This part covers each end of the floor beam under a belt squat machine's post, and stands on the floor.

Datum: the floor below the beam's axis, at the part's inner edge; distances run outward.

- The beam is a steel tube, 76.2 mm wide and 50.8 mm high, 15 mm above the floor, with a 3 mm wall. Its end slopes: the lower wall ends at 80 mm, the upper at 44 mm.
- One M6 pan-head screw with an 18 mm washer goes up into the lower wall at 24 mm.
- An M10 floor anchor may be fitted at 67 mm, from above. Its 20 mm washer must bear on the steel wall.
- A knurled steel spacer, 24 mm across and 15 mm high, is pressed in from below around the anchor, between wall and floor.

The beam brings up to 2.7 kN to either end, shared with the spacer. 5 to 40 °C, sweat, mopped floors. 2,000 a year.

At 2,000 a year a mould pays for a shape that is cover, foot and anchor guide in one. I choose polypropylene, which sweat and cleaners do not harm, with 3 mm walls and 0.6° of draft. The play round the tube is 1.5 mm at the mouth, because the draft takes more than half of it at the deep end.

The cap is 93 mm long at the floor, and its toe slopes back by 24°, which the tube's cut end allows. A 36 mm wide recess in the toe gives a socket room over the anchor. A hole of about 24 mm in its floor lets the washer lie on steel, and the plastic stays out of the clamp.

A solid sole 15 mm thick would sink and warp. It is cored into three pockets between ribs, under a 3 mm skin. The M6 head sits in one of them, about 6 mm clear of the floor. A boss with a 3 mm wall grips the spacer.

The part in CadQuery (millimetres):

```python
"""Foot cap. Mouth on z = 0, the toe toward +z.

The sole starts on y = 0 at the mouth and rises by the draft, about 1 mm by the toe.
Turned by +0.6 degrees about x, the part stands level on the floor.
"""

import cadquery as cq
from math import cos, radians, sin, tan

TUBE = 50.8
WIDE = 76.2
CLEAR = {6: 6.6, 8: 9, 10: 11, 12: 13}
FLOOR_GAP = 15
RAIL_Z, RAIL_TOP = FLOOR_GAP + TUBE / 2, FLOOR_GAP + TUBE
CAP_Y, CAP_SCREW_Y, ANCHOR_Y = 241, 265, 308
ANCHOR_SPACER_D = 24
ANCHOR_SPACER_PRESS = 0.1
ANCHOR_LAND = 4  # the top of the spacer's boss grips without draft
CAP_L, CAP_WALL, CAP_SLOPE, SCOOP_W, SCOOP_FLOOR = 93, 3, 24, 36, 22
CAP_PLAY, RIB_T = 1.5, 2.4  # the play is that at the mouth; the draft leaves 0.6 of it
CAP_R, PANEL_INSET, PANEL_H, PANEL_T = 5, 16, 54, 1
DRAFT = 0.6


def turned(*outline):
    """A (radius, height) outline revolved about the floor anchor's axis, from y = -1 up."""
    return (
        cq.Workplane("XY", origin=(0, -1, ANCHOR_Y - CAP_Y))
        .polyline(outline)
        .close()
        .revolve(360, (0, 0, 0), (0, 1, 0))
    )


def mirrored(*points):
    """A half outline with its mirror image about x = 0."""
    return [*points, *[(-x, y) for x, y in reversed(points)]]


def rounded(width, height, radius):
    """A rectangle with rounded corners."""
    return cq.Sketch().rect(width, height).vertices().fillet(radius)


CAP_W, CAP_H = WIDE + 2 * (CAP_PLAY + CAP_WALL), RAIL_TOP + CAP_PLAY + CAP_WALL
CAP_TOE = cq.Plane(
    origin=(0, 0, CAP_L),
    xDir=(1, 0, 0),
    normal=(0, -sin(radians(CAP_SLOPE)), -cos(radians(CAP_SLOPE))),
)


def behind_toe(inset=0):
    """The space on the mouth's side of the toe's plane."""
    return cq.Workplane(CAP_TOE).workplane(offset=inset).rect(400, 400).extrude(200)


def cap_scoop(grow=0):
    """The recess in the foot cap's toe for an M10 floor anchor."""
    floor, anchor, half = SCOOP_FLOOR, ANCHOR_Y - CAP_Y, SCOOP_W / 2 + grow
    points = mirrored((half, anchor - half), (half + 2, CAP_L))
    outline = cq.Sketch().polygon([*points, points[0]]).vertices("<Y").fillet(half - 2)
    return (
        cq.Workplane("XZ", origin=(0, floor, 0))
        .placeSketch(outline)
        .extrude(-CAP_H)
        .translate((0, -grow, 0))
        .rotate((0, floor, anchor), (1, floor, anchor), DRAFT)
    )


def cap_sole():  # three pockets between ribs, the screw's hole, and the anchor spacer's boss
    ceiling, pitch = FLOOR_GAP - CAP_WALL, (CAP_W - CAP_WALL - 1) / 3
    hole, lean = (ANCHOR_SPACER_D - ANCHOR_SPACER_PRESS) / 2, tan(radians(2 * DRAFT))
    bed, top = FLOOR_GAP + 1, SCOOP_FLOOR + 2
    room = (
        cq.Workplane("XZ", origin=(0, ceiling, CAP_WALL + (CAP_L + 30) / 2))
        .placeSketch(rounded(pitch - RIB_T, CAP_L + 30, 2))
        .extrude(ceiling + 1, taper=-2 * DRAFT)
        .intersect(behind_toe(CAP_WALL))
    )
    boss = turned((0, 0), (hole + CAP_WALL, 0), (hole + CAP_WALL + FLOOR_GAP * lean, FLOOR_GAP), (0, FLOOR_GAP))
    # The bore runs on through the scoop's floor, so that the anchor's ISO 7089 M10 washer lies on the steel
    bore = turned((0, 0), (hole + (bed - ANCHOR_LAND) * lean, 0), (hole, bed - ANCHOR_LAND), (hole, bed),
                  (hole - (top - bed) * lean, top), (0, top))
    screw = (
        cq.Workplane("XZ", origin=(0, ceiling, CAP_SCREW_Y - CAP_Y))
        .circle(CLEAR[6] / 2)
        .extrude(-CAP_WALL - 1)
    )
    sole = (
        room.union(room.translate((-pitch, 0, 0)))
        .union(room.translate((pitch, 0, 0)))
        .cut(boss)
        .union(bore)
        .union(screw)
    )
    # the sole and the tube's bed share one draft, and lie level on the floor
    return sole.rotate((0, 0, 0), (1, 0, 0), -DRAFT)


pocket = (
    cq.Workplane("XY", origin=(0, RAIL_Z + CAP_PLAY / 2, 0))
    .placeSketch(rounded(WIDE + 2 * CAP_PLAY, TUBE + CAP_PLAY, 3))
    .extrude(CAP_L, taper=DRAFT)
    .intersect(behind_toe(CAP_WALL))
    .cut(cap_scoop(CAP_WALL - 0.5))
)
panels = (
    cq.Workplane("XY", origin=(0, (PANEL_H + CAP_R + 1) / 2, 0))
    .rect(CAP_W + 2 * PANEL_T, PANEL_H - CAP_R - 1)
    .extrude(CAP_L, taper=DRAFT)
    .intersect(behind_toe(PANEL_INSET))
    .edges("|X")
    .edges(">>Z[-2]")
    .fillet(CAP_R)
)
cap = (
    cq.Workplane("XY", origin=(0, CAP_H / 2, 0))
    .placeSketch(rounded(CAP_W, CAP_H, CAP_R))
    .extrude(CAP_L, taper=DRAFT)
    .intersect(behind_toe())
    .faces(">Z")
    .edges()
    .fillet(CAP_WALL)
    .union(panels)
    .cut(pocket)
    .cut(cap_scoop())
    .cut(cap_sole())
)

result = cap
```
